Beside a robot's gripper, an air conduit has to be held so that it can't swing into the turning fingers. We need a small bracket between the conduit's clamp and a fixed ring; 1,500 a year.

Positions are (ahead of the tool face, up from the tool axis), all on a plane 54 to the side of that axis. The ring offers a flat face from 9.5 to 25.5 ahead, with M4 threads at (17.5, 3) and (17.5, 13). The conduit clamp has an M6 stud, 9 long, and belongs at (40, 27). It is turned to its angle and then locked.

The gripper's body sweeps a 50 radius round the tool axis. Its fingers sweep up to 63, but only from 53 ahead.

The conduit may pull with 50 N in any direction, 26 out from the bracket. Expect splashes.

Ring face and clamp lie in the same plane, so a flat plate joins them without a bend. It is laser-cut from 4 mm S235.

The outline wraps the three holes: 7 mm radius round the two M4 screws and 9 mm round the stud. It ends 49 mm ahead, 4 mm short of the fingers.

Where the plate leaves the ring it is about 27 mm wide. A 50 N pull there gives at most 50 × (14.5 + 26) = 2.0 N m, or about 30 MPa, so stiffness and thread decide the thickness. Four millimetres give the M6 stud four turns. The stud's end comes out 5 mm behind the plate, beyond the ring's edge and outside the gripper's 50 mm sweep.

The two screw holes are 4.5 mm, and the stud's hole is tapped, so no nut is needed on the side where the gripper turns. The plate is tumbled to take off sharp edges near the hoses, then painted.

CAD program (build123d, mm):

```python
"""Clamp bracket."""

from math import acos, atan2, cos, degrees, dist, radians, sin, tan
from typing import NamedTuple
from build123d import *

WRIST = 65
PITCH = {3: 0.5, 4: 0.7, 5: 0.8, 6: 1, 8: 1.25, 10: 1.5, 12: 1.75, 16: 2}
CLEARANCE = {3: 3.4, 4: 4.5, 5: 5.5, 6: 6.6, 8: 9, 10: 11, 12: 13.5, 16: 17.5}
DRILL_POINT = 140
TILT_FRONT = 29.5
SWIVEL_THICK = 16
SWIVEL_POST = (6, 45)
CLAMP_BRACKET = 4
CLAMP_AT = (40, 27)


def polar(r, angle, about=(0, 0)):
    return about[0] + r * cos(radians(angle)), about[1] + r * sin(radians(angle))


def sign(value):
    return 1 if value > 0 else -1


def level(axis, height):
    """The plane at a height along "X" (it counts y, z), "Y" (x, z), "Z" (x, y), or over a slanted plane."""
    if isinstance(axis, Plane):
        return axis.offset(height)
    return {"X": Plane.YZ, "Y": Plane.XZ, "Z": Plane.XY}[axis].offset(-height if axis == "Y" else height)


def spot(axis, at, height):
    return level(axis, height).from_local_coords((*at, 0))


def along(axis):
    return spot(axis, (0, 0), 1) - spot(axis, (0, 0), 0)


def facing(axis, at, height, way=1):
    """A place on that plane, with z along the axis or against it."""
    return Plane(spot(axis, at, height), level(axis, 0).x_dir, along(axis) * way).location


def arcs(corners):
    """A band drawn anticlockwise round circles (u, v, r), hollow where r is negative: each circle with the start and sweep of its arc."""
    if len(corners) == 1:
        return [(*corners[0], 0, 360)]
    normals = [degrees(atan2(b[1] - a[1], b[0] - a[0]) - acos((a[2] - b[2]) / dist(a[:2], b[:2]))) for a, b in zip(corners, corners[1:] + corners[:1])]
    return [(u, v, r, normals[k - 1], sign(r) * ((sign(r) * (normals[k] - normals[k - 1])) % 360)) for k, (u, v, r) in enumerate(corners)]


def outline(corners):
    bends = [[polar(r, start + sweep * part, (u, v)) for part in (0, 0.5, 1)] for u, v, r, start, sweep in arcs(corners)]
    with BuildSketch() as sketch:
        if len(corners) == 1:
            with Locations(corners[0][:2]):
                Circle(corners[0][2])
        else:
            with BuildLine():
                for k, bend in enumerate(bends):
                    Line(bends[k - 1][2], bend[0])
                    ThreePointArc(*bend)
            make_face()
    return sketch.sketch


def chamfered(profile):
    """The (r, z) corners of a turned profile given as (d, z) or (d, z, chamfer)."""
    points, out = [Vector(p[0] / 2, p[1]) for p in profile], []
    for k, (given, point) in enumerate(zip(profile, points)):
        neighbours = points[k - 1], points[(k + 1) % len(points)]
        out += [point + (n - point).normalized() * given[2] for n in neighbours] if len(given) > 2 else [point]
    return [(p.X, p.Y) for p in out]


def half_section(profile, radius=0):
    with BuildSketch(Plane.XZ) as sketch:
        with BuildLine():
            Polyline(*chamfered(profile), close=True)
        make_face()
        if radius:
            fillet(sketch.vertices().filter_by(lambda v: v.X > 0 and abs(v.Y - profile[0][1]) > 1e-6), radius)
    return sketch.sketch


def turned(profile, radius=0):
    with BuildPart() as body:
        revolve(half_section(profile, radius), Axis.Z)
    return body.part


class Holes(NamedTuple):
    """Holes from the height top to the height floor: "drill", "tap", "ream", "spot" (milled, flat floor), "seat" (finished, with a lead-in)
    or "flare" (the 30 degree lead-in at a seat's far end)."""
    axis: object
    at: list
    d: float
    top: float
    floor: float
    kind: str = "drill"
    fine: float = 0  # the pitch of a fine thread

    def pitch(self):
        return self.fine or PITCH[self.d]

    def places(self):
        return [facing(self.axis, at, self.top, sign(self.top - self.floor)) for at in self.at]

    def drilled(self):
        """The drill's diameter and the depth of its full diameter."""
        depth = abs(self.top - self.floor)
        if self.kind == "tap":
            return round(self.d - self.pitch() + 0.01, 1), depth + 2.5 * self.pitch()
        return (self.d - 0.2, depth + 1) if self.kind == "ream" else (self.d, depth)

    def cutters(self):
        depth, (drill, deep) = abs(self.top - self.floor), self.drilled()
        if self.kind == "flare":
            return [place * turned([(0, 0), (self.d, 0), (self.d + 2 * depth * tan(radians(30)), -depth), (0, -depth)]) for place in self.places()]
        mouth = [(self.d + 1.2, 0), (self.d, -0.6)] if self.kind == "seat" else [(self.d, 0)]
        pilot = [(drill, -depth), (drill, -deep)] if drill < self.d else []
        point = 0 if self.kind in ("seat", "spot") else drill / 2 / tan(radians(DRILL_POINT / 2))
        shape = turned([(0, 0), *mouth, (self.d, -depth), *pilot, (0, -deep - point)])
        return [place * shape for place in self.places()]


def machine(cuts):
    """Takes the named features out of the part that is being built."""
    for cut in cuts.values():
        add(cut.cutters(), mode=Mode.SUBTRACT)


SWIVEL_BACK = TILT_FRONT + SWIVEL_POST[1] - WRIST  # the fixed ring's rear face, counted ahead from the tool face
SWIVEL_MIDDLE = SWIVEL_BACK + SWIVEL_THICK / 2
CLAMP_SCREWS = (3, 13)


def through(at, d, thickness, kind="spot", fine=0):
    return Holes("Z", at, d, thickness, 0 if kind == "spot" else -4, kind, fine)


CLAMP_BRACKET_OUTLINE = [(SWIVEL_MIDDLE, CLAMP_SCREWS[0], 7), (*CLAMP_AT, 9), (SWIVEL_MIDDLE, CLAMP_SCREWS[1], 7)]
CLAMP_BRACKET_CUTS = {"screws": through([(SWIVEL_MIDDLE, z) for z in CLAMP_SCREWS], CLEARANCE[4], CLAMP_BRACKET), "holder": through([CLAMP_AT], 6, CLAMP_BRACKET, "tap")}


def point(place, *local):
    return [round(v, 4) for v in (place * Pos(*local)).position]


corners = CLAMP_BRACKET_OUTLINE
thickness = CLAMP_BRACKET
cuts = CLAMP_BRACKET_CUTS

with BuildPart() as sheet:
    extrude(outline(corners), thickness)
    machine(cuts)

result = sheet.part
```
